- Guides used pipette tips into a loose waste bin and covers the bin.
- Datum: the bin's centre on the base plate; x to the right, y to the rear.
- Bin: 134 x 204 mm at the foot, 141 x 211 at the rim, 100 high. It slides out to the rear, gripped by its rear rim.
- Four tips, 7 mm wide at the collar, are dropped in a row along y, centred at x -43, y -38, with 9 mm between them.
- M4 threads in the plate: x ±85, y -82 and +58.
- A platform slides past at x -85, from 28 mm above the plate upward. Nothing may stand above 160 mm.
- Wiped with 70% ethanol and exposed to UV.
- 300 a year.

Contaminated tips, ethanol and UV call for a bare surface that wipes clean, so this is 304 stainless, passivated. Nothing leans on it, and 1 mm sheet is enough.

It is a hood, laser cut and bent, closed at the front and open at the rear for the bin. Inside it is 148 mm wide, 3.5 mm more than the rim on each side. The top is 108 mm above the plate and clears the bin by 7 mm. It ends 27 mm short of the bin's rear rim, which leaves that rim free for the fingers.

The opening is 70 mm wide, with 20 mm from the tips' line to its nearer edge; it also runs down the front wall. Two feet, 16 mm wide, take the four screws. They lie flat under the passing platform, while the side wall stays 10 mm clear of it.

The part in build123d (millimetres):

```python
"""Tip inlet, in the cabinet's coordinates: the bin's centre on the base plate lies at (293, 202, 126)."""

from build123d import *

SKIN = 1.5
DECK = 126
CHUTE, CHUTE_TOP, CHUTE_T = (218, 368, 90, 280), 234, 1
CHUTE_SCREWS = [(x, y) for x in (CHUTE[0] - 10, CHUTE[1] + 10) for y in (120, 260)]
UP = (0, 0, 1)
RIGHT = (1, 0, 0)
BACK = (0, 1, 0)
CUT, ORIGIN = Mode.SUBTRACT, [(0, 0)]


def on_z(z, points, at=(0, 0)):
    return [(a + at[0], b + at[1], z) for a, b in points]


def facing(point, way, x_dir=None):
    return Plane(origin=point, x_dir=x_dir, z_dir=way).location


def block(x0, x1, y0, y1, z0, z1, mode=Mode.ADD):
    with Locations(((x0 + x1) / 2, (y0 + y1) / 2, (z0 + z1) / 2)):
        Box(abs(x1 - x0), abs(y1 - y0), abs(z1 - z0), mode=mode)


def drill(points, out, d, depth, mode=CUT):
    with Locations(*[facing(p, out) for p in points]):
        Cylinder(d / 2, depth, align=(Align.CENTER, Align.CENTER, Align.MAX), mode=mode)


def boss(d, z0, z1, points=ORIGIN, mode=Mode.ADD):
    drill(on_z(z1, points), UP, d, z1 - z0, mode)


def bore(d, z0, z1, points=ORIGIN):
    boss(d, z0, z1, points, CUT)


def rect(a0, a1, b0, b1, r=0, grow=0):
    w, h = a1 - a0 + 2 * grow, b1 - b0 + 2 * grow
    with BuildSketch() as sketch, Locations(((a0 + a1) / 2, (b0 + b1) / 2)):
        RectangleRounded(w, h, r) if r else Rectangle(w, h)
    return sketch.sketch


def layer(sketch, axis, a, b, mode=Mode.ADD):
    """Extrudes a sketch from a to b along x (drawn in y, z), y (drawn in x, z) or z."""
    plane, way = {"x": (Plane.YZ.offset(a), RIGHT), "y": (Plane.XZ.offset(-a), BACK), "z": (Plane.XY.offset(a), UP)}[axis]
    extrude(plane * sketch, b - a, dir=way, mode=mode)


def fold(path, t, axis, a, b, radii=None):
    """Bent sheet: the metal lies left of a right-angled path; inside radii are one thickness unless given."""
    points = [Vector(p) for p in path]
    ways = [(q - p).normalized() for p, q in zip(points, points[1:])]
    normals = [Vector()] + [Vector(-w.Y, w.X) * t for w in ways] + [Vector()]
    other = [p + m + n for p, m, n in zip(points, normals, normals[1:])]
    bends = [(r, u.cross(v).Z > 0) for r, u, v in zip(radii or [t] * len(ways), ways, ways[1:])]
    with BuildSketch() as section:
        Polygon(*points, *other[::-1], align=None)
        for corners, outside in ((points, True), (other, False)):
            for corner, (r, left) in zip(corners[1:], bends):
                fillet(section.vertices().sort_by_distance(corner)[0], r + t * (left == outside))
    layer(section.sketch, axis, a, b)


def hat(x0, x1, y0, y1, top, t=SKIN):
    """A cover with two feet on the base plate and its front folded down."""
    foot = DECK + t
    fold([(x1 + 16, foot), (x1, foot), (x1, top), (x0, top), (x0, foot), (x0 - 16, foot)], t, "y", y0 + 4, y1)
    fold([(y0 + 10, top), (y0, top), (y0, DECK + 1)], t, "x", x0 + 4, x1 - 4)
    block(x0, x1, y0, y0 + t, DECK + 1, top - 4)


with BuildPart() as p:
    hat(*CHUTE, CHUTE_TOP, CHUTE_T)
    layer(rect(CHUTE[0] + 12, 300, 0, 250, 6), "z", 185, CHUTE_TOP, CUT)
    bore(4.5, DECK, DECK + CHUTE_T, CHUTE_SCREWS)

result = p.part
```
